- Lower jaw of a clamp that grips a 25 x 10 table rail with corners of radius 1.6.
- Datum: front face of the bracket, x = 0, positive away from the table; z = 0 is the bracket's top.
- Rail: x -15 to -5, z -32 to -7. The jaw must close behind it and pull it toward the bracket.
- Guide: a vertical channel 15.2 wide, x 0 to 23, open below at z = -75. A 5 mm plate covers its front, with a window 16 wide from z -61.5 to -26. This plate is the clamp's hook: it goes over the rail, and its own lip comes down behind it to z -12.5.
- An 8 mm cam pin crosses the channel, 5.5 off an axis at x 15, z -48. It lifts a 14 mm square shoe.
- On the shoe stands a 14 mm spring stack round a 7 mm plunger, at x 15.5. Clamped, its top is at z -16.25 and it presses with 820 N.
- The springs relax by 1.4 before the jaw drops; the shoe's setting shifts by up to 2. A stuck jaw must be drawn down by the cam.
- 100 a year.

The lip slides on a steel rail under 820 N, so the jaw is milled from stainless 420 and hardened against picking up.

It is 15 wide in the 15.2 guide. Its nose passes through the window and ends in a lip with a 35° slope, which meets the rail's back corner and wedges the rail toward the bracket. A 2 mm chamfer leads the rail in. The slope adds 820/tan 35° = 1,170 N along the nose, and the two give about 77 MPa where it is 15 x 11.

The body is a fork, open at the back, so springs, plunger and shoe go in from there. A 6 mm roof takes the springs' push and has a 7.2 hole for the plunger. The web beside the springs is 7.9 thick, and 5.8 at the groove that clears the top disc.

Below the cam a floor lies 3.5 clear when clamped: 1.4 for the springs, 2 for the setting and 0.1 spare. If the jaw sticks, the cam comes down on this floor and pulls it down by 7.4. That ends the grip, but the two lips then stand only 24.5 apart, so the jaw must be pushed down at least 0.5 further by hand before the 25 rail can pass.

The model, in CadQuery:

```python
"""Clamp jaw. Slides in the bracket; its fork holds springs, plunger, shoe and cam, and its lip closes behind the rail."""

import math
import cadquery as cq

RAIL_H = 25
RAIL_T = 10
RAIL_TOP = -7
RAIL_CORNER, WEDGE, MOUTH_LEAD = 1.6, 35, 2  # both lips slope, and wedge the rail's back corners against the hook's face
HOOK_T = 5
HOOK_REACH = 20.5
JAW_W, JAW_DEPTH, JAW_FOOT, JAW_WEB, JAW_ROOF, JAW_LIP, JAW_NOSE = 15, 23, -64, 8, 6, 2.4, 8  # open, the lips stand 26.6 apart
JAW_CORNER = 2.1
JAW_SEAT = RAIL_TOP - RAIL_H - 1.5
CAM_X = 15
CAM_Z = -48
CAM_D = 8
THROW = 5.5
OVER_CENTRE = 8
DISC_BORE = 7.2
STACK_H = 13.8
SQUEEZE = 1.4
SHOE_T = 3
PLUNGER_FLANGE = 4.5
SET_IN = 1
SET_OUT = 2
SHOE_X, SHOE_Z = (JAW_WEB + JAW_DEPTH) / 2, CAM_Z + THROW * math.cos(math.radians(OVER_CENTRE)) + CAM_D / 2
PLUNGER_Z = SHOE_Z + SHOE_T + SET_IN
STACK_SEAT = PLUNGER_Z + PLUNGER_FLANGE + STACK_H


def on_wedge(z):
    """The point at this height on the slope that touches the rail's nearer back corner."""
    beyond = abs(z - RAIL_TOP + RAIL_H / 2) - RAIL_H / 2 + RAIL_CORNER
    return RAIL_CORNER - HOOK_T - RAIL_T - RAIL_CORNER / math.cos(math.radians(WEDGE)) + beyond * math.tan(math.radians(WEDGE)), z


lip, root, back, top = RAIL_TOP - RAIL_H + JAW_LIP, JAW_SEAT - JAW_NOSE - 3, JAW_DEPTH - 0.1, STACK_SEAT + JAW_ROOF
floor, front = SHOE_Z - CAM_D - SQUEEZE - SET_OUT - 0.1, CAM_X - THROW - CAM_D / 2 - 0.5  # the cam draws a jaw that sticks down by this floor

jaw = (
    cq.Workplane("XZ")
    .polyline([(0.1, JAW_FOOT), (back, JAW_FOOT), (back, top), (0.1, top), (0.1, JAW_SEAT), on_wedge(JAW_SEAT), on_wedge(lip),
               (-HOOK_REACH + MOUTH_LEAD, lip), (-HOOK_REACH, lip - MOUTH_LEAD),
               (-HOOK_REACH, JAW_SEAT - JAW_NOSE), (0.1, root)])
    .close()
    .extrude(JAW_W / 2, both=True)
)
jaw = jaw.edges("|Y").edges(cq.selectors.NearestToPointSelector((0.1, 0, root))).fillet(4)
jaw = (
    jaw.edges("|Y")
    .edges(cq.selectors.BoxSelector((-HOOK_REACH, -1, JAW_SEAT - 0.1), (1, 1, JAW_SEAT + 0.1)))
    .fillet(JAW_CORNER)
)

cam_room = (
    cq.Workplane("XY")
    .box(JAW_DEPTH, 2 * JAW_W, SHOE_Z - floor + 0.3, centered=(False, True, False))
    .edges("|Y")
    .fillet(4.1)
    .translate((front, 0, floor))
)
stack_h = STACK_SEAT - SHOE_Z + CAM_D / 2
stack_room = (
    cq.Workplane("XY")
    .box(JAW_DEPTH, 2 * JAW_W, stack_h, centered=(False, True, False))
    .translate((JAW_WEB, 0, STACK_SEAT - stack_h))
)
# clears the corner for the top disc
relief = cq.Workplane("XZ").center(JAW_WEB, STACK_SEAT - JAW_CORNER).circle(JAW_CORNER).extrude(JAW_W, both=True)

jaw = jaw.cut(cam_room).cut(stack_room).cut(relief)
jaw = jaw.cut(cq.Workplane("XY", origin=(SHOE_X, 0, top)).circle(DISC_BORE / 2).extrude(-JAW_ROOF))

result = jaw
```
